We need a lid for the underside of a ventilator's control housing, which also carries the controller board.

All places are from the housing's outer rear left bottom corner, x right and y forward. The opening runs from x 3 to 146.5 and y 3 to 77. Four blocks inside it have M3 threads at x 7.5 and 142, y 7.5 and 44, and their faces are 3 mm above the underside. The lid must end flush, apart from two glued rubber feet.

The board is 120 × 48 × 1.6 mm with M3 holes at x 18.5 and 130.5, y 17 and 57. Screw ends and nuts reach 3.4 mm below it and must not touch anything. The board weighs little and is unscrewed for repair. Quantity: 30 a year.

Two heights settle this lid. The blocks stand 3 mm above the underside, so the plate is 3 mm thick and ends flush. The nuts and screw ends under the board need 3.4 mm, so four round pads lift the board 4 mm above the plate and leave 0.6 mm.

The pads are 8 mm across. With the plate they give 7 mm of depth for 6 mm long M3 inserts, in 4 mm holes, so the board can be unscrewed repeatedly without wearing the plastic.

The plate is 142.9 × 73.4 mm, which leaves 0.3 mm all round in the opening, and its upper edge is chamfered to lead it in. The four M3 screws that hold it are countersunk into the underside.

It is printed flat in PETG with the pads upward, so it needs no supports.

The part in build123d (millimetres):

```python
"""Console cover, about the housing's outer rear left bottom corner: x to the right, z up, and y to the rear, so places forward of that corner have a negative y."""

from build123d import *

COVER_T = 3
COVER_GAP = 0.3
LEAD_IN = 0.5
CONSOLE_X = 147.5
CONSOLE_W = 149.5
CONSOLE_D = 80
CONSOLE_T = 3
CONSOLE_COVER_SCREWS = [(x, y) for x in (7.5, CONSOLE_W - 7.5) for y in (-7.5, -44)]
BOARD_AT = (222, -37, 7)
BOARD_HOLES = [(x, y) for x in (-56, 56) for y in (-20, 20)]
DOWN = (Align.CENTER, Align.CENTER, Align.MAX)
CLEARANCE = {2: 2.4, 2.5: 2.9, 3: 3.4, 4: 4.5, 5: 5.5}  # screw holes; a heat-set insert's hole is its thread + 1
BOARD_SCREWS = [(BOARD_AT[0] + x, BOARD_AT[1] + y) for x, y in BOARD_HOLES]


def countersunk(thread):
    """Hole for an ISO 10642 screw, at the places that are set."""
    CounterSinkHole(CLEARANCE[thread] / 2, 1.12 * thread + 0.05, counter_sink_angle=90)


inset = CONSOLE_T + COVER_GAP
with BuildPart() as cover:
    with BuildSketch():
        with Locations((CONSOLE_W / 2, -CONSOLE_D / 2)):
            RectangleRounded(CONSOLE_W - 2 * inset, CONSOLE_D - 2 * inset, 1)
    extrude(amount=COVER_T)
    chamfer(cover.faces().sort_by(Axis.Z)[-1].outer_wire().edges(), LEAD_IN)
    with Locations(*[(x - CONSOLE_X, y, BOARD_AT[2]) for x, y in BOARD_SCREWS]):
        Cylinder(4, BOARD_AT[2], align=DOWN)
        Hole(2, BOARD_AT[2])
    with Locations(*[Location((x, y, 0), (180, 0, 0)) for x, y in CONSOLE_COVER_SCREWS]):
        countersunk(3)

result = cover.part
```
